In a three-phase motor winding, the end turns lie in three planes, one behind the other. This part insulates one plane from the next; each motor takes four, so 8,000 a year.

- End turns are arcs about the shaft: between radii 70.7 and 80 mm in the two planes nearest the stack, and between 55 and 70 mm in the outermost.
- Slots are 10° apart, from radius 52 to 70.5 mm. The covered plane's coil legs come in pairs, 5° either side of six axes spaced 60° apart, and run outward over the stack. Each leg spans up to 4° either side of its own middle.
- Coil sides of the planes farther from the stack pass through, already sleeved, in the slots 15° and 25° from those axes: on both sides of each axis next to the first plane, on one side only next to the outermost. Each spans up to 3.6° either side.
- Axial room between planes: less than 0.3 mm.
- The rotor needs everything kept outside radius 51 mm.
- Voltage from a 300 V link; temperature up to about 145 °C at full speed; impregnated with resin after fitting.

A flat insulator for so thin a gap is cut from 0.25 mm aramid-faced polyester laminate on a steel-rule die.

A ring from radius 70.7 to 80.5 mm covers the arcs of the two planes nearest the stack. Six tongues reach inward from it to radius 51.5 mm, one over each pair of legs. Each tongue is 22° wide. It laps the outer edge of its legs by about 2°, and stops roughly half a degree or more short of the sleeved coil sides at 15°, so those pass between the tongues without creasing them.

The ring and its tongues are one piece, so no loose strip can shift while the next plane is wound. Next to the outermost plane, where sleeves stand on one side only, the whole ring could still turn about 20° the other way and bare the legs, so it is tied to the coils beneath before winding goes on.

Temperature rules out plain PET film, which would cut as easily. It is usually kept to about 130 °C for long life, and the winding reaches about 145 °C at full speed, 15 °C too much. The laminate is therefore of class F (155 °C), 10 °C above the winding. Its ageing in the impregnating resin has still to be tested.

CAD program (CadQuery, mm):

```python
"""Phase separator. A ring between two planes of end turns. Its tongues cover the legs of the inner plane, which the outer ones cross; the lined sides of those pass between the tongues."""

import math
import cadquery as cq

LINER_T = 0.25  # aramid-faced polyester laminate, class F
POLES = 6
HEAD_R = (70.7, 80)
SEPARATOR_R, TONGUE_ANGLE = (51.5, 80.5), 22


def polar(radius, angle):
    return radius * math.cos(math.radians(angle)), radius * math.sin(math.radians(angle))


tip, rim = SEPARATOR_R
separator = cq.Workplane("XY").circle(rim).circle(HEAD_R[0]).extrude(LINER_T)

tongue = (
    cq.Workplane("XY")
    .moveTo(*polar(tip, -TONGUE_ANGLE / 2))
    .lineTo(*polar(HEAD_R[0] + 3, -TONGUE_ANGLE / 2))
    .lineTo(*polar(HEAD_R[0] + 3, TONGUE_ANGLE / 2))
    .lineTo(*polar(tip, TONGUE_ANGLE / 2))
    .threePointArc((tip, 0), polar(tip, -TONGUE_ANGLE / 2))
    .close()
    .extrude(LINER_T)
)
for i in range(POLES):
    separator = separator.union(tongue.rotate((0, 0, 0), (0, 0, 1), i * 360 / POLES))

result = separator
```
